- Job: outer case and deck of a mains bench heater; it sheds spills and carries lid, panel and connectors.
- Datum, mm: x from the centre plane, y to the rear from the heated block's centre, z from the bench.
- Base: edge at z = 16, floor at 6.2, screws of 3.5 at (±53, -60), (±53, 84). Slots of 2.3 x 5.5, long way in y, at (-44.5, 129), (0, 129).
- Hot chamber, to 105 °C: 104 x 109 about (0, 12), top at 69.7.
- Heat-proof frame round it: 120 x 161 x 2.5, flush with the deck at z = 75, screws at (±38, -60), (±38, 84).
- Lid: 157 wide; ears with 6.3 bores at x = ±76 to ±78.5, axis y = 114, z = 66. Open 97 degrees, it rests level at z = 54.
- Panel pod: half round, radius 78.5, tilted 55 degrees, top edge y = -131, z = 92. Screws at (±68, -122.8, 61.9), (0, -162.5, 26.1). Its control board has three plugs on its back, at x = -10, 1 and 11, y = -132.1, z = 70.8, which are pushed in by hand from inside the case.
- Rear, at z = 34: C14 inlet x = -22, rocker -57, probe socket 50. The cord pushes with 50 N.
- Yearly need: 3,000.

A spill on the deck must find no open seam over live parts, so deck, sides and rear are one moulding in flame-retardant PC-ABS. Walls are 2.5 mm with 1.5 degrees of draft. The rear wall is 2 mm, to suit snap-in connectors.

PC-ABS can't touch the chamber, so the deck opening is 114 × 120 mm and stands 5 mm clear. The frame sits in a recess with a 0.5 mm seam for sealant.

Two 6 mm hinge pins are moulded on, with the ledges for the open lid below them. Pins and rear ports need slides in the tool. The three panel holes slant against the mould's opening, so they are drilled in a jig.

The connector wall leans only 1 degree, which keeps a plug level under the open lid. Its top slopes 18 degrees as a gutter. Two ribs inside it end in pegs that enter the base and take the cord's push. The four screw pillars are cored to avoid sink marks.

The part in CadQuery (millimetres):

```python
"""Housing."""

from math import cos, radians, sin, sqrt, tan
import cadquery as cq

FAR = 400
WALL = 2.5
DRAFT = 1.5
HALF_W, SKIRT_Z, DECK_Z, RAIL_Z = 90, 16, 75, 86
RAIL_X, RAIL_END, RAIL_END_LEAN = 80.5, 108, 4
NOSE_AXIS_Y, NOSE_RING, NOSE_R = 116.5, 200, 100  # the nose is an arc swept about an upright axis
RAMP_R = 100  # the deck sweeps up to the panel
REAR_Y, REAR_LEAN, REAR_HALF_W, REAR_WALL = 134, 8.5, 79.5, 2
NOTCH_X, NOTCH_Y, NOTCH_Z = 75.2, 97, 54  # room for the lid's ears; the ledge under them stops the open lid
HINGE_Y, HINGE_Z = 114, 66
PIN_D, PIN_END = 6, 79.2
BAY_Y = 12  # middle of chamber and deck insert
INSERT_W, INSERT_L, INSERT_SEAM, INSERT_BOSS = 120, 161, 0.5, 7
LEDGE_Z = DECK_Z - WALL  # the insert is bedded on this ledge in silicone sealant, which also fills its seam
PILLARS = [(x, BAY_Y + y) for x in (-53, 53) for y in (-72, 72)]  # take the base's screws
INSERT_SCREWS = [(x, y) for x in (-38, 38) for y in (-72, 72)]
DECK_OPENING = (114, 120)  # stands 5 off the hot chamber
CABLE_WINDOW, CABLE_WINDOW_Y, KERB = (46, 22), -122, 3  # room for two fingers on each plug of the control board
PEGS, PEG_L = [(-44.5, 129), (0, 129)], 4  # on each side of the inlet, in slots of the base, against the push of the cord
PORT_Z, INLET_X, ROCKER_X, SOCKET_X = 34, 22, 57, -50  # seen from behind
PORT_HALF_W, PORT_TOP, PORT_LEAN = 70, 53.5, 1  # the ports' panel stands upright, so that a plug 34 wide stays under the open lid
GUTTER_SLOPE = 18  # its top is a gutter, which leads what runs off deck and lid past the ports
PANEL_Y, PANEL_Z, PANEL_SLOPE = -131, 92, 55
# Pod, seat and bezel screws are in the panel's own axes: x across, y up the slope from its top edge, z out of its face
POD_R, POD_CENTRE, POD_FLARE, POD_GAP = 78.5, -6.5, 1.5, 0.8
SEAT = [(15, -35), (-12, -24), (-28, -24), (-66, -12), (-78, -12), (-84, -7), (-100, -7)]  # y, z of the bezel's seat
BEZEL_SCREWS = [(-68, -20, -24), (68, -20, -24), (0, -72, -12)]
BASE_Z = 5
BASE_T = 1.2
BASE_TOP = BASE_Z + BASE_T
PANEL = cq.Location((0, PANEL_Y, PANEL_Z), (1, 0, 0), PANEL_SLOPE)
REAR = cq.Location(
    cq.Plane(
        origin=(0, REAR_Y - (PORT_Z - SKIRT_Z) * tan(radians(PORT_LEAN)), PORT_Z),
        xDir=(-1, 0, 0),
        normal=(0, 1, tan(radians(PORT_LEAN))),
    )
)
RAMP_Y = PANEL_Y + sqrt(RAMP_R**2 - (RAMP_R - PANEL_Z + DECK_Z) ** 2)


def lean(height, angle=DRAFT):
    return height * tan(radians(angle))


def across(points, half=FAR):
    """An outline in y and z, drawn out to both sides."""
    return cq.Workplane("YZ").polyline(points).close().extrude(half, both=True)


def along(points):
    """The right half of an outline in x and z, mirrored and drawn out to front and rear."""
    outline = [*points, *[(-x, z) for x, z in reversed(points)]]
    return cq.Workplane("XZ").polyline(outline).close().extrude(FAR, both=True)


def rounded(width, length, r):
    return cq.Sketch().rect(width, length).vertices().fillet(r).reset()


def cones(points, foot, r_foot, r_top, height):
    """Upright cones, which stand at the height foot."""
    cone = cq.Solid.makeCone(r_foot, r_top, height)
    return (
        cq.Workplane("XY", origin=(0, 0, foot))
        .pushPoints(points)
        .eachpoint(lambda loc: cone.moved(loc), True)
    )


def on_panel(part):
    return cq.Workplane(obj=part.val().moved(PANEL))


def pod_outline(r, top=SEAT[0][0]):
    """A half round whose sides run on, slightly flared, to the height top."""
    x, y = r * cos(radians(POD_FLARE)), POD_CENTRE - r * sin(radians(POD_FLARE))
    end = x + lean(top - y, POD_FLARE)
    return (
        cq.Workplane("XY")
        .moveTo(-x, y)
        .threePointArc((0, POD_CENTRE - r), (x, y))
        .lineTo(end, top)
        .lineTo(-end, top)
        .close()
    )


def before_seat(t=0):
    return across([(SEAT[0][0] + 5, 30), (SEAT[-1][0], 30), *[(y, z - t) for y, z in reversed(SEAT)], (SEAT[0][0] + 5, SEAT[0][1] - t)])


def bezel_pocket(t=0):
    pocket = pod_outline(POD_R + POD_GAP + t).extrude(50, both=True)
    return on_panel(pocket.intersect(before_seat(t)))


def gutter_z(y, t=0):
    return PORT_TOP - lean(REAR_Y - y, GUTTER_SLOPE) - t / cos(radians(GUTTER_SLOPE))


def housing_form(t=0):
    """The housing's outside, or what lies t under it."""
    tall = RAIL_Z - SKIRT_Z

    # between the rails, down to the deck and to the ears' notches;
    # in front it sweeps from the deck up to the panel's top edge
    foot = NOTCH_Y - t
    ramp_r, ramp_z = RAMP_R + t, DECK_Z + RAMP_R
    trough = (
        cq.Workplane("YZ")
        .moveTo(RAMP_Y - ramp_r, ramp_z)
        .threePointArc((RAMP_Y - ramp_r * sqrt(0.5), ramp_z - ramp_r * sqrt(0.5)), (RAMP_Y, DECK_Z - t))
        .lineTo(foot - lean(DECK_Z - NOTCH_Z), DECK_Z - t)
        .lineTo(foot, NOTCH_Z - t)
        .lineTo(FAR, NOTCH_Z - t)
        .lineTo(FAR, ramp_z)
        .close()
        .extrude(FAR, both=True)
        .intersect(along([(RAIL_X + t - lean(40), DECK_Z - 40), (RAIL_X + t + lean(40), DECK_Z + 40)]))
    )

    # the deck runs on between the ears, and below them stands a ledge
    side, back = REAR_HALF_W - t, REAR_Y - t * REAR_WALL / WALL / cos(radians(REAR_LEAN))
    rear = along(
        [(side, SKIRT_Z), (side - lean(NOTCH_Z - SKIRT_Z), NOTCH_Z - t), (NOTCH_X - t, NOTCH_Z - t), (NOTCH_X - t - lean(DECK_Z - NOTCH_Z), DECK_Z - t)]
    ).intersect(
        across([(NOTCH_Y - 10, SKIRT_Z), (back, SKIRT_Z), (back - lean(tall, REAR_LEAN), RAIL_Z), (NOTCH_Y - 10, RAIL_Z)])
    )

    edge, thin = back - lean(PORT_TOP - SKIRT_Z, PORT_LEAN), t * REAR_WALL / WALL
    ports = across(
        [(RAIL_END, SKIRT_Z), (back, SKIRT_Z), (edge, gutter_z(edge, thin)), (RAIL_END, gutter_z(RAIL_END, thin))]
    ).intersect(along([(PORT_HALF_W - t, SKIRT_Z), (PORT_HALF_W - t - lean(tall), RAIL_Z)]))

    nose_r, nose_y, nose_z = NOSE_R - t, NOSE_AXIS_Y + NOSE_RING, RAIL_Z - NOSE_R
    form = (
        cq.Workplane("YZ")
        .moveTo(NOSE_AXIS_Y, SKIRT_Z)
        .lineTo(NOSE_AXIS_Y, RAIL_Z - t)
        .lineTo(nose_y, RAIL_Z - t)
        .threePointArc(
            (nose_y + nose_r * sqrt(0.5), nose_z + nose_r * sqrt(0.5)),
            (nose_y + sqrt(nose_r**2 - (SKIRT_Z - nose_z) ** 2), SKIRT_Z),
        )
        .close()
        .revolve(360, (NOSE_AXIS_Y, 0), (NOSE_AXIS_Y, 1))
        .intersect(along([(HALF_W - t, SKIRT_Z), (HALF_W - t - lean(2 * tall), RAIL_Z + tall)]))
        .intersect(
            across([
                (-FAR, SKIRT_Z - tall),
                (RAIL_END - t + lean(tall, RAIL_END_LEAN), SKIRT_Z - tall),
                (RAIL_END - t - lean(2 * tall, RAIL_END_LEAN), RAIL_Z + tall),
                (-FAR, RAIL_Z + tall),
            ])
        )
    )
    if not t:
        form = form.edges().filter(lambda e: abs(e.Center().x) > RAIL_X and e.Center().z > SKIRT_Z + 1).fillet(1.5)
    form = form.cut(trough).union(rear).union(ports).cut(bezel_pocket(t))

    recess = (  # recess of the deck insert
        cq.Workplane("XY", origin=(0, BAY_Y, DECK_Z))
        .placeSketch(rounded(INSERT_W + 2 * (INSERT_SEAM + t), INSERT_L + 2 * (INSERT_SEAM + t), 1 + t))
        .extrude(LEDGE_Z - t - DECK_Z, taper=DRAFT)
    )
    cups = cones(  # cups for its bosses
        [(x, BAY_Y + y) for x, y in INSERT_SCREWS], LEDGE_Z - INSERT_BOSS - t, 3.2 + t, 3.5 + t, INSERT_BOSS + 1
    )
    return form.cut(recess).cut(cups)


def pillar(r, foot):
    return cones(PILLARS, foot, r + lean(foot - BASE_TOP), r + lean(LEDGE_Z - BASE_TOP), LEDGE_Z - foot)


def rear_ports():
    """Cut-outs of the IEC 60320 C14 inlet, the rocker and the probe socket"""
    outlines = (
        cq.Sketch()
        .push([(INLET_X, 0)])
        .rect(32, 27.5)
        .reset()
        .vertices()
        .fillet(2)
        .reset()
        .push([(ROCKER_X, 0)])
        .rect(13, 19.4)
        .reset()
        .push([(SOCKET_X, 0)])
        .circle(6.1)
        .reset()
    )
    start = cq.Location((0, -REAR_WALL, 0)) * REAR * cq.Location((0, 0, -REAR_WALL / 2))
    return cq.Workplane("XY").newObject(
        [cq.Solid.extrudeLinear(face.moved(start), cq.Vector(0, 2 * REAR_WALL, 0)) for face in outlines]
    )


def cable_window():
    return (
        cq.Workplane("XY", origin=(0, CABLE_WINDOW_Y, DECK_Z + 5))
        .placeSketch(rounded(*CABLE_WINDOW, 3))
        .extrude(-40, taper=1)
    )


def cable_kerb():
    """Keeps what runs in behind the bezel out of the window"""
    return (
        cq.Workplane("XY", origin=(0, CABLE_WINDOW_Y, DECK_Z - 35))
        .placeSketch(rounded(*(side + 4 for side in CABLE_WINDOW), 5))
        .extrude(40, taper=1)
        .intersect(on_panel(before_seat(1).cut(before_seat(-KERB))))
    )


def peg_ribs():
    """Ribs inside the rear wall, whose feet are the pegs."""
    front, back, foot, high = PEGS[0][1] - PEG_L / 2, PEGS[0][1] + PEG_L / 2, SKIRT_Z - 3, 42
    in_wall = REAR_Y - REAR_WALL / 2
    return (
        cq.Workplane("XY", origin=(0, 0, foot))
        .pushPoints(PEGS)
        .rect(1.2, 20)
        .extrude(high + 3, taper=-0.5)
        .intersect(
            across([(front, foot), (back, foot), (back, SKIRT_Z), (in_wall, SKIRT_Z), (in_wall - 0.5, gutter_z(in_wall, 1)),
                    (front + 0.8, gutter_z(front, 0.5)), (in_wall - lean(high, REAR_LEAN), SKIRT_Z + high), (front - lean(high, 1), SKIRT_Z + high)])
        )
    )


def housing_moulding():
    deck_opening = (
        cq.Workplane("XY", origin=(0, BAY_Y, LEDGE_Z))
        .placeSketch(rounded(*DECK_OPENING, 4).push(INSERT_SCREWS).circle(1.7).reset())
        .extrude(-INSERT_BOSS - WALL)
    )
    housing = (
        housing_form()
        .cut(housing_form(WALL))
        .union(pillar(3.75, BASE_TOP))
        .cut(pillar(1.75, BASE_TOP + 11))  # cored from above, under the deck insert
        .cut(cones(PILLARS, BASE_TOP, 1.45, 1.35, 9.5))
        .cut(deck_opening)
        .union(cable_kerb())
        .union(peg_ribs())
    )
    for side in (-1, 1):
        pin = (
            cq.Workplane("YZ", origin=(side * PIN_END, HINGE_Y, HINGE_Z))
            .circle(PIN_D / 2)
            .extrude(side * (NOTCH_X - 1 - PIN_END))
        )
        housing = housing.union(pin)
    return housing.cut(rear_ports()).cut(cable_window())


bezel_holes = (
    cq.Workplane(cq.Plane(PANEL))
    .pushPoints([(x, y, z - WALL) for x, y, z in BEZEL_SCREWS])
    .cylinder(WALL + 1, 1.7, centered=(True, True, False))
)

result = housing_moulding().cut(bezel_holes)
```
